- Needed: 120,000 a year, 24 to a motor.
- It sits on the end of a stator tooth and keeps the coil off the steel where the wires turn round.
- Datum: the core's end face; radii from the motor's axis.
- The tooth is 14.5 mm wide. The slots beside it run from about 50.5 to 71.6 mm radius. A 3 mm hole lies on the tooth's middle line at 76 mm.
- Slot liners stand 3 mm out of the core on both sides of the tooth.
- The coil lies between 51.5 and 70.9 mm radius. It is wound on a former, 450 mm a turn, and fed in from the bore's side through the slots' 3.5 mm openings, a few wires at a time. Its end turn rises to 20.6 mm near the yoke.
- A lacing cord, two turns of 1 mm, must pass under the coil.
- The rotor sweeps to 45.8 mm radius.
- Winding at 140 °C, then varnish and baking.

The wires should turn in a smooth half circle, so the body is an arch of 7.25 mm radius, as wide as the tooth. It starts 3 mm up, level with the liners' ends, and the liners hold it between them.

The two end walls differ. Towards the yoke, a cheek 20 mm high and 32 mm wide backs up nearly the whole end turn. Towards the bore, the lip rises only 2.5 mm above the arch, because the coil's loose loops, 450 mm long, have to pass over it; the way round the tooth's shoe and the lips at both ends is 436 mm. The lip starts at 47.5 mm radius, 1.7 mm clear of the rotor.

A tapered peg in the yoke's hole locates the piece until the coil holds it. A groove 3 mm wide and 1.5 mm deep lets the cord run under the wires.

Glass-filled PPS keeps its shape at 140 °C and in the varnish oven. It is injection-moulded, and hollowed from below to walls of about 1.8 mm under the arch so that it cools evenly.

The part in FreeCAD (millimetres):

```python
"""Tooth insulator. It stands on a tooth's end (z = 0), with a peg in the yoke; the liners hold its nose between them.

A coil's loops pass over the low lip on the bore's side, and lie against the cheek; the lacing runs under them in the groove."""

import math

import FreeCAD as App
import Part
from FreeCAD import Vector

DRAFT_IN = 2
TOOTH_W = 14.5
TROUGH_FROM, TROUGH_TO = 49.5, 71.6  # along a tooth: between its insulator's lip and cheek
PEG_AT, PEG_HOLE, PEG_L = 76, 3, 3
LINER_OUT = 3
CHEEK_T, CHEEK_REACH, LIP_H, NOSE_RISE, NOSE_WALL = 2, 16, 2.5, LINER_OUT, 1.8
NOSE_TOP = NOSE_RISE + TOOTH_W / 2
LACE_GROOVE_W = 3
LACE_GROOVE_DEPTH = 1.5


def polygon(points):
    """A flat face with these corners."""
    return Part.Face(Part.makePolygon(points + points[:1]))


def nose_arch(radius):
    """The outline of an insulator's nose, seen along its tooth."""
    left, right = Vector(0, -radius, NOSE_RISE), Vector(0, radius, NOSE_RISE)
    sides = Part.makePolygon([left, Vector(0, -radius, 0), Vector(0, radius, 0), right])
    arc = Part.Arc(right, Vector(0, 0, NOSE_RISE + radius), left).toShape()
    return Part.Face(Part.Wire(sides.Edges + [arc]))


def upright(outline, inner, outer):
    """A wall or core across a tooth, between two places along it; it thins upward."""
    wall = outline.translated(Vector(inner, 0, 0)).extrude(Vector(outer - inner, 0, 0))
    taper = polygon([
        Vector(inner, -25, 0),
        Vector(outer, -25, 0),
        Vector(outer - 0.3, -25, 25),
        Vector(inner + 0.3, -25, 25),
    ]).extrude(Vector(0, 50, 0))
    return wall.common(taper)


r, reach, top, groove_floor = TOOTH_W / 2, CHEEK_REACH, CHEEK_REACH + NOSE_RISE + 1, NOSE_TOP - LACE_GROOVE_DEPTH
cheek = polygon([
    Vector(0, -reach, 0),
    Vector(0, reach, 0),
    Vector(0, reach - 0.3, reach * 0.6),
    Vector(0, reach / 2, top),
    Vector(0, -reach / 2, top),
    Vector(0, 0.3 - reach, reach * 0.6),
])
hollow = upright(nose_arch(r - NOSE_WALL), TROUGH_FROM, TROUGH_TO).common(
    Part.makeBox(TROUGH_TO - TROUGH_FROM, TOOTH_W, groove_floor - NOSE_WALL, Vector(TROUGH_FROM, -r, 0))
)

nose = nose_arch(r).translated(Vector(TROUGH_FROM - 1, 0, 0)).extrude(Vector(TROUGH_TO - TROUGH_FROM + 2, 0, 0))
insulator = nose.multiFuse([
    upright(nose_arch(r + LIP_H), TROUGH_FROM - CHEEK_T, TROUGH_FROM),
    upright(cheek, TROUGH_TO, TROUGH_TO + CHEEK_T),
    Part.makeBox(PEG_AT - TROUGH_TO + 1.5, 8, CHEEK_T, Vector(TROUGH_TO + 1, -4, 0)),
    Part.makeCone(PEG_HOLE / 2 - 0.15, PEG_HOLE / 2 - 0.05, PEG_L, Vector(PEG_AT, 0, -PEG_L)),
]).removeSplitter()
insulator = insulator.cut(hollow)  # cored from below

half_top = LACE_GROOVE_W / 2
half_floor = half_top - top * math.tan(math.radians(DRAFT_IN))
groove = polygon([
    Vector(0, -half_floor, groove_floor),
    Vector(0, half_floor, groove_floor),
    Vector(0, half_top, groove_floor + top),
    Vector(0, -half_top, groove_floor + top),
]).extrude(Vector(PEG_AT, 0, 0))

result = insulator.cut(groove).removeSplitter()
Part.show(result)
```
